Ultrapure water flows through a level steel chamber round a UV lamp in a quartz sleeve. The part closes the chamber's rear end, carries it on the unit's rear wall and lets the water out.
- Datum: the rear wall's inner face. The wall is 2 mm sheet, and its screws are driven from behind.
- Chamber tube: 38 mm outside, 35 mm bore, 316L. It begins 32 mm in front of the wall and is welded on.
- The sleeve is 20 mm across, on the same axis. Its domed end reaches to 16 mm from the wall and must not touch anything.
- Water leaves through an elbow with 6 mm of R1/8 thread. Air must leave with it.
- Pressure: 6 bar.
- Nothing may dissolve into the water. Light of 185 and 254 nm falls on the inside.
- 2,000 a year.

Water this pure attacks ordinary metals, and UV light ages plastics. I therefore turn the foot from 316L bar, which also welds to the tube without a filler of another alloy. It is passivated after welding.

A spigot 34.9 mm across and 2 mm long centres it in the tube's 35 mm bore. At 6 bar the end is pushed off with 0.6 × 962 = 577 N, which is 3.4 MPa in the tube's 172 mm² wall.

The closed end is 15 mm thick because two M4 holes enter it from the wall side. They are 12 mm deep plus the drill's point, and leave 2 mm of solid steel before the water.

The inside is 25 mm across. That leaves 2.5 mm round the sleeve and a 6.5 mm wall, stiff enough to have a boss for the elbow welded on. The tube's own 1.5 mm would warp.

The port is on top, but that alone does not let all the air out. The tube's bore reaches 17.5 mm above the axis and the foot's only 12.5 mm, so a plain foot would keep a layer of air 5 mm deep along the top of the tube. A groove 8 mm wide therefore runs from the front end to the port. Its top follows the tube's bore, 17.5 mm above the axis, and leaves a wall of 1.5 mm, as thick as the tube's.

The elbow has to sit higher too. On the foot's own outside, 19 mm above the axis, its 6 mm of thread would end at 13 mm and still hold back 4.5 mm of air. A 316L boss 16 mm across lifts its seat to 24 mm, so the thread ends at 18 mm, above the groove. I ask the designer of the tubing to move the elbow and its end of the tube up by these 5 mm.

The boss is welded on as a solid plug, bevelled 4 mm deep all round. Only then are the port and the groove cut. The port's drill takes out the 8 mm core that the weld doesn't reach, so no crevice stays open to the water.

The port starts 1 mm past the inner floor, and the floor clears the sleeve's dome by 1 mm.

The model, in CadQuery:

```python
"""UV foot, from the rear wall's inner face: z runs forward, and +Y is up. The sleeve's dome ends 1 short of its floor. The outlet is on top, and a groove leads the tube's air to it."""

import cadquery as cq

G18 = (9.73, 0.907)
M4 = (4, 0.7)
UV_D = 38
UV_WALL = 1.5
UV_FOOT = 32
UV_ROOM = 25
UV_FLOOR, UV_OUTLET_Z, UV_SCREWS = 15, 21, (-9, 9)
UV_SEAT, UV_BOSS, UV_GROOVE = 24, 16, 8  # the elbow's seat above the axis, its boss's diameter, the groove's width


def spun(*outline):
    """An outline of (r, z), turned about z."""
    return cq.Workplane("XZ").polyline(outline).close().revolve(360, (0, 0, 0), (0, 1, 0))


def drilled(d, depth):
    """A blind hole with its drill's point."""
    return spun((0, 0), (d / 2, 0), (d / 2, depth), (0, depth + 0.3 * d))


def tap_drill(thread):
    return round(thread[0] - thread[1], 1)


def threaded(thread, tapped, depth):
    return drilled(tap_drill(thread), depth).union(cq.Workplane("XY").circle(thread[0] / 2).extrude(tapped))


UV_R = UV_D / 2
UV_SPIGOT = UV_D / 2 - UV_WALL - 0.05
FOOT_OUTSIDE = [(UV_R, 0), (UV_R, UV_FOOT), (UV_SPIGOT, UV_FOOT), (UV_SPIGOT, UV_FOOT + 2)]
FOOT_INSIDE = [(UV_ROOM / 2, UV_FOOT + 2), (UV_ROOM / 2, UV_FLOOR), (0, UV_FLOOR), (0, 0)]

# The boss is welded on before the port and the groove are cut
boss = cq.Workplane("XZ", origin=(0, UV_SEAT, UV_OUTLET_Z)).circle(UV_BOSS / 2).extrude(8)
outlet = cq.Workplane("XZ", origin=(0, UV_SEAT, UV_OUTLET_Z)).circle(G18[0] / 2).extrude(14)

# The groove's top follows the tube's bore, from the port out through the spigot
UV_BORE, GROOVE_L = UV_D / 2 - UV_WALL, UV_FOOT + 3 - UV_OUTLET_Z
groove = cq.Workplane("XY", origin=(0, 0, UV_OUTLET_Z)).circle(UV_BORE).extrude(GROOVE_L)
groove = groove.intersect(cq.Workplane("XY", origin=(0, UV_BORE, UV_OUTLET_Z)).rect(UV_GROOVE, 2 * UV_BORE).extrude(GROOVE_L))

foot = spun(*FOOT_OUTSIDE, *FOOT_INSIDE).union(boss).cut(outlet).cut(groove)
for x in UV_SCREWS:
    foot = foot.cut(threaded(M4, 9, 12).translate((x, 0, 0)))

result = foot
```
